Cloths and brushes hang on the outside of a slim indoor cart, from a part that sits on the rim of its top tray.

Datum: the rim's top outer edge.

- The rim is 2.7 mm thick. Its outer face leans in by 1 degree going down, and its inner face by 1.5 degrees.
- 12 mm down, the outer face steps back by 1 mm, with a 0.7 mm bevel.
- Load: 5 N, anywhere on the part's hanging length, for months.
- It goes on and off by hand, stays where it is put, and can be pushed along the rim.
- A loop must not jump off when the cart is moved.
- It may stand out 35 mm from the rim.
- Damp rooms; wet cloths.
- Four to a cart, 800,000 a year.

The clip has to spring, so I use PP, 1.6 mm thick and 24 mm wide. The shape is one open profile, moulded by drawing it along its width.

The throat is 2.4 mm, 0.3 mm less than the rim, so the rear leg keeps pressing on the inner wall. The leg's end flares as a lead-in. The front plate steps in under the ledge.

The arm sits 28 mm below the rim and reaches 27 mm out, with an upturned end. A roof curls down over it and leaves an opening of about 9 mm, so a loop can be threaded in but does not jump off.

At the arm's root, 5 N x 25 mm / 9 mm³ gives about 14 MPa. That is a lasting load on PP, so creep must be tested. A 5.5 mm rib along the middle, 1 mm proud, about doubles the arm's stiffness there. It hardly lowers the stress.

The model, in FreeCAD:

```python
"""Hook. x points out from the rim, y up, and z along the rim. The step in the plate catches under the rim band."""

import math

import FreeCAD as App
import Part
from FreeCAD import Vector

DRAFT, LEAST_DRAFT = 1, 0.5  # degrees: ribs; the 24 mm wide profile
EDGE_R = 0.5
PLAY = 0.2
WALL = 1.7
BAND_H, BAND_T, BAND_CHAMFER = 12, 1, 0.7
HOOK_W, HOOK_T, HOOK_RIB_W, LIP_R = 24, 1.6, 5.5, 7
HOOK_STEP, HOOK_REACH, HOOK_DROP = 0.6, 27, 28
HOOK_PINCH = 0.3  # the throat is so much narrower than the rim
FRONT, REAR = HOOK_T / 2, HOOK_PINCH - WALL - BAND_T - HOOK_T / 2
STEP_AT = BAND_CHAMFER - BAND_H - PLAY
ROOF = [(0, FRONT), (3.5, FRONT), (23.5, -3), (20, -12.5)], (10, 2.5)
PLATE = [(FRONT, 0.4), (FRONT, STEP_AT), (FRONT - HOOK_STEP, STEP_AT - 1),
         (FRONT - BAND_T, -HOOK_DROP), (HOOK_REACH, -HOOK_DROP), (25.5, -21.5)], (1.2, 1.2, 3.5, 3.5)
LEG = [(0, FRONT), (REAR - 0.8, FRONT), (REAR, -10.5), (REAR - 1.4, -14)], (1.3, 2)
ROOF_RIB = [(0, HOOK_T), (3.5, HOOK_T), (24.5, -2.3), (20.8, -12.5)], (10, 3.3)
PLATE_RIB = [(1.8, FRONT), (0.8, 1 - HOOK_DROP), (25, 1 - HOOK_DROP)], (2.5,)
ARM_RIB = [(4, -HOOK_DROP + PLAY), (HOOK_REACH - 0.5, -HOOK_DROP - 1), (26, -24)], (2.5,)


def strip(points, radii, height, draft):
    """One of the hook's strips, round its centre line."""
    corners = [Vector(x, y, 0) for x, y in points]
    edges = []
    last = corners[0]
    for before, corner, after, radius in zip(corners, corners[1:], corners[2:], radii):
        back, ahead = (before - corner).normalize(), (after - corner).normalize()
        half = back.getAngle(ahead) / 2
        setback = radius / math.tan(half)
        start, end = corner + back * setback, corner + ahead * setback
        middle = corner + (back + ahead).normalize() * (radius / math.sin(half) - radius)
        edges.append(Part.LineSegment(last, start).toShape())
        edges.append(Part.Arc(start, middle, end).toShape())
        last = end
    edges.append(Part.LineSegment(last, corners[-1]).toShape())
    line = Part.Wire(edges)

    bottom = line.makeOffset2D(HOOK_T / 2).Wires[0]
    top = line.makeOffset2D(HOOK_T / 2 - height * math.tan(math.radians(draft))).Wires[0]
    top.translate(Vector(0, 0, height))
    return Part.makeLoft([bottom, top], True, True)


def root(centre, radius, block_at):
    """Fills an inner corner between plate and roof up to a drafted round."""
    height = HOOK_W / 2
    top_radius = radius + height * math.tan(math.radians(LEAST_DRAFT))
    block = Part.makeBox(2 * EDGE_R, 2 * EDGE_R, height, block_at)
    return block.cut(Part.makeCone(radius, top_radius, height, centre))


# leg and roof are one strip, from the leg's foot to the upper lip
lip_x, lip_y = ROOF[0][-1]
leg_and_roof = strip(LEG[0][:0:-1] + ROOF[0][1:], LEG[1][::-1] + ROOF[1], HOOK_W / 2, LEAST_DRAFT)
plate = strip(*PLATE, HOOK_W / 2, LEAST_DRAFT)
front_root = root(Vector(HOOK_T + EDGE_R, -EDGE_R, 0), EDGE_R, Vector(HOOK_T - EDGE_R, -EDGE_R, 0))
rear_root = root(Vector(0, 0, 0), 0, Vector(0, 0, 0))  # sharp at the middle of the hook
hook = leg_and_roof.fuse(plate).fuse(front_root).fuse(rear_root).removeSplitter()

# the upper lip's round corner
round_y, round_z = lip_y - HOOK_T / 2 + LIP_R, HOOK_W / 2 + PLAY - LIP_R
lip_corner = Part.makeBox(
    2 * LIP_R, 2 * LIP_R, 2 * LIP_R, Vector(lip_x - LIP_R, round_y - 2 * LIP_R, round_z)
).cut(Part.makeCylinder(LIP_R, 2 * LIP_R, Vector(lip_x - LIP_R, round_y, round_z), Vector(1, 0, 0)))
hook = hook.cut(lip_corner)

for rib in (ROOF_RIB, PLATE_RIB, ARM_RIB):
    hook = hook.fuse(strip(*rib, HOOK_RIB_W / 2, DRAFT)).removeSplitter()

result = hook.fuse(hook.mirror(Vector(0, 0, 0), Vector(0, 0, 1))).removeSplitter()
Part.show(result)
```
